Along the right side of a 400 A indoor power duct runs an earth conductor that plugs lengthwise into the joint before. It needs at least 40% of the conductance of a 40 x 6 mm copper bar.

y and z start at that joint's 12 mm bolt; depth runs inward from the housing's side flanges. The joint clamps it at depth 1.5 to 4.5. Another conductor ends 1 mm before the bolt's axis. Up to y 50, parts of the other housing reach depth 0.5.

From y 90 its own flanges back it, with 4.1 mm holes at y 100, 145 and 210, z -18 and 24. An earth clip is bolted on with M5 at y 169.5 and 182.5, z -3, and a flexible link with M5 at y 233 and 249, z ±10. The panels leave room from z -33 to 37.5. 2,000 a year.

The joint's slot fixes the thickness at 3 mm, so conductance has to come from height. Aluminium 6101-T6 has about 57% of copper's conductivity; at 68 x 3 mm that gives 204 × 0.57 / 240 = 48% of the copper bar. Across the two 5 mm holes for the link's studs, 58 × 3 × 0.57 / 240 = 41% remains.

The front end is a fork with a 21 mm notch, open lengthwise, so the bar slides round the bolt while that stays in place. The notch flares upward as a lead-in. The fork begins 1 mm past the bolt's axis and so misses the other conductor.

On its own flanges the bar lies at depth 0 to 3. A joggle of 1.5 mm, about 22 mm long, brings the fork to the slot's depth and 1 mm clear of the other housing's parts. Its bends are only 4° at 10 mm radius, which is gentle on a tempered alloy. The bar is laser-cut, joggled, and tinned for its bolted contacts.

The model, in FreeCAD:

```python
"""Earth bar. The joint's bolt lies at y = -90, z = 46. Depth 0 is at x = 3, and depth runs toward -x."""

import FreeCAD as App
import Part
from FreeCAD import Vector
from math import cos, radians, sin, tan

HEIGHT = 82
FOOT_Z = 8  # the housing's underside
TOP_Z = FOOT_Z + HEIGHT
BAR_Z = FOOT_Z + 38
JOINT_Y = 238
JOINT_REACH = 90  # from the face panel to the bolt of the section before
RIVET_ZS = (FOOT_Z + 20, TOP_Z - 20)
TIE_RIVET_YS, RAIL_RIVET_YS = (10, 55), (120, 181)
RIVET_HOLE = 4.1
STUD_D = 5
EARTH_T, EARTH_Z, EARTH_R = 3, (FOOT_Z + 7, TOP_Z - 7), 2
EARTH_NOTCH_D = 21
EARTH_HORN_TIP = -86  # below the near notch
EARTH_LEAD_IN, EARTH_LEAD_ANGLE = 17, 30  # the near notch flares upward
EARTH_GAP = 1  # bar and link stop short of their bolts' axes
EARTH_Y = (EARTH_GAP - JOINT_REACH, 167)  # the link goes on from its far end
JOGGLE, JOGGLE_ANGLE, JOGGLE_R = 1.5, 4, 10  # the fork stands in, clear of the other housing's parts
JOGGLE_Y = -3  # where the riveted length begins
JOGGLE_L = (JOGGLE - (2 * JOGGLE_R + EARTH_T) * (1 - cos(radians(JOGGLE_ANGLE)))) / sin(radians(JOGGLE_ANGLE))
JOGGLE_RUN = JOGGLE_L * cos(radians(JOGGLE_ANGLE)) + (2 * JOGGLE_R + EARTH_T) * sin(radians(JOGGLE_ANGLE))
LINK_Y = (135, JOINT_Y - EARTH_GAP)
LINK_STUD_PITCH = (16, 20)  # four M5, clinched flush in the earth bar
LINK_STUDS = [((LINK_Y[0] + EARTH_Y[1] + i * LINK_STUD_PITCH[0]) / 2, BAR_Z + k * LINK_STUD_PITCH[1] / 2) for i in (-1, 1) for k in (-1, 1)]
CLIP_Y = (73, 99)
BOND_HOLE = 5.5
BOND_Y = sum(CLIP_Y) / 2
BOND_Z = FOOT_Z + 35
BOND_PITCH = 13
BONDS = [(BOND_Y + side * BOND_PITCH / 2, BOND_Z) for side in (-1, 1)]


def joggled_line(side):
    """The edges of one face of the sheet, at a distance from its middle."""
    middle_r = JOGGLE_R + EARTH_T / 2
    near = Vector(EARTH_T / 2 - JOGGLE + middle_r, JOGGLE_Y - JOGGLE_RUN, 0)
    far = Vector(EARTH_T / 2 - middle_r, JOGGLE_Y, 0)
    angles = [radians(JOGGLE_ANGLE * part) for part in (0, 0.5, 1)]
    bend_in = [near + Vector(-cos(a), sin(a), 0) * (middle_r - side) for a in angles]
    bend_out = [far + Vector(cos(a), -sin(a), 0) * (middle_r + side) for a in reversed(angles)]
    start = Vector(EARTH_T / 2 - JOGGLE + side, EARTH_Y[0], 0)
    end = Vector(EARTH_T / 2 + side, EARTH_Y[1], 0)
    return [
        Part.LineSegment(start, bend_in[0]).toShape(),
        Part.Arc(*bend_in).toShape(),
        Part.LineSegment(bend_in[2], bend_out[0]).toShape(),
        Part.Arc(*bend_out).toShape(),
        Part.LineSegment(bend_out[2], end).toShape(),
    ]


def joggled_sheet():
    """The folded sheet, at full height."""
    near_end, far_end = [
        Part.LineSegment(Vector(x - EARTH_T / 2, y, 0), Vector(x + EARTH_T / 2, y, 0)).toShape()
        for x, y in ((EARTH_T / 2 - JOGGLE, EARTH_Y[0]), (EARTH_T / 2, EARTH_Y[1]))]
    outer, inner = joggled_line(EARTH_T / 2), joggled_line(-EARTH_T / 2)
    wire = Part.Wire(outer + [far_end] + inner[::-1] + [near_end])
    return Part.Face(wire).extrude(Vector(0, 0, TOP_Z))


def prism(places):
    """A polygon of (y, z) places, extruded through the bar."""
    points = [Vector(-EARTH_T, y, z) for y, z in places]
    return Part.Face(Part.makePolygon(points + points[:1])).extrude(Vector(3 * EARTH_T, 0, 0))


def cylinders(places, diameter):
    return [Part.makeCylinder(diameter / 2, 3 * EARTH_T, Vector(-EARTH_T, y, z), Vector(1, 0, 0)) for y, z in places]


def rivet_places(ys):
    return [(y, z) for y in ys for z in RIVET_ZS]


def earth_bar_side():
    side = prism([
        (EARTH_Y[0], BAR_Z), (EARTH_Y[0], EARTH_Z[1]), (EARTH_Y[1], EARTH_Z[1]),
        (EARTH_Y[1], EARTH_Z[0]), (EARTH_HORN_TIP, EARTH_Z[0]), (EARTH_HORN_TIP, BAR_Z)])
    corners = [e for e in side.Edges
               if abs(e.BoundBox.XLength - 3 * EARTH_T) < 0.01
               and min(abs(e.CenterOfMass.z - z) for z in EARTH_Z) < 0.01]
    side = side.makeFillet(EARTH_R, corners)
    # The fork is notched round the joint bolt of the section before
    notch = cylinders([(-JOINT_REACH, BAR_Z)], EARTH_NOTCH_D)[0]
    drop = EARTH_LEAD_IN - EARTH_NOTCH_D / 2 * sin(radians(EARTH_LEAD_ANGLE))
    lead_z = BAR_Z + EARTH_LEAD_IN
    lead_in = prism([
        (EARTH_Y[0], lead_z), (EARTH_Y[0], lead_z - drop),
        (EARTH_Y[0] + drop * tan(radians(EARTH_LEAD_ANGLE)), lead_z - drop)])
    side = side.cut(notch).cut(lead_in).removeSplitter()
    tip = Vector(EARTH_T / 2, EARTH_HORN_TIP, BAR_Z - EARTH_NOTCH_D / 2)
    horn = min(side.Edges, key=lambda e: e.CenterOfMass.distanceToPoint(tip))
    side = side.makeFillet(EARTH_R, [horn])
    holes = cylinders(rivet_places(TIE_RIVET_YS + RAIL_RIVET_YS[:1]), RIVET_HOLE)
    holes += cylinders(BONDS, BOND_HOLE)
    holes += cylinders(LINK_STUDS, STUD_D)
    return side.cut(holes)


result = joggled_sheet().common(earth_bar_side()).removeSplitter()
Part.show(result)
```
